Design the front bumper of a wooden push truck that will hit skirting boards all day. It sits against a flat, upright front made of the 44 mm wide nose and an 11 mm wide fender end on each side. Heights count from the nose's lower edge; the fender ends are flat up to nearly 14 mm. The nose's grain runs fore and aft, so its front is end grain, and it may be cut into from below, up to 15 mm high and 10 mm back. The bumper may add up to 30 mm to the truck's length. It must stay on under a 90 N pull and have no sharp ends. 2,000 a year are needed.

Glue on the nose's end grain alone is a poor way to hold a piece that gets knocked, so the bumper has a tenon on its back. It is 6 mm deep and narrows from 26 to 20 mm, which lets it go in straight from the front. Its top face meets side grain in the nose: 90 N over roughly 100 mm² is 0.9 MPa.

I rout it from a rosewood strip with the grain along its length. It is 66 mm long, to cover nose and fenders, and 11 mm high, which stays on the flat of the fender ends. The front is bowed, 5 mm thick in the middle and 3 mm at the ends, so a knock lands on the thick part in front of the tenon.

The tenon's corners have 3.5 mm radii, so a 6 mm cutter makes both it and its slot. The front corners are rounded to 2 mm and the edges round the top and bottom eased by 1 mm. The model leaves the two upright back edges at the ends square; they must be sanded to a radius of about 1 mm before the bumper is glued on, so that no sharp end is left.

The model, in FreeCAD:

```python
"""Bumper."""

import FreeCAD as App
import Part
from FreeCAD import Vector

EASE = 1  # radius of the edges round the top and bottom
BODY_W = 44
FENDER_T = 11
BUMPER_L, BUMPER_H, BUMPER_T, BUMPER_END_T, BUMPER_END_R = BODY_W + 2 * FENDER_T, 11, 5, 3, 2
TENON = [(0, 13, 3.5), (-6, 10, 3.5), (-6, -10, 3.5), (0, -13, 3.5)]  # in plan; let into the nose from below

half = BUMPER_L / 2


def upright_edge(shape, x, y):
    middle = Vector(x, y, BUMPER_H / 2)
    return next(e for e in shape.Edges if e.CenterOfMass.distanceToPoint(middle) < 1e-4)


back = Part.makePolygon(
    [Vector(BUMPER_END_T, half, 0), Vector(0, half, 0)]
    + [Vector(x, y, 0) for x, y, radius in TENON]
    + [Vector(0, -half, 0), Vector(BUMPER_END_T, -half, 0)]
)
front = Part.Arc(
    Vector(BUMPER_END_T, -half, 0), Vector(BUMPER_T, 0, 0), Vector(BUMPER_END_T, half, 0)
).toShape()
bumper = Part.Face(Part.Wire(back.Edges + [front])).extrude(Vector(0, 0, BUMPER_H))

bumper = bumper.makeFillet(
    BUMPER_END_R, [upright_edge(bumper, BUMPER_END_T, y) for y in (-half, half)]
)
for x, y, radius in TENON:
    bumper = bumper.makeFillet(radius, [upright_edge(bumper, x, y)])

rims = [e for e in bumper.Edges if abs(e.CenterOfMass.z - BUMPER_H / 2) > BUMPER_H / 4]
result = bumper.makeFillet(EASE, rims)
Part.show(result)
```
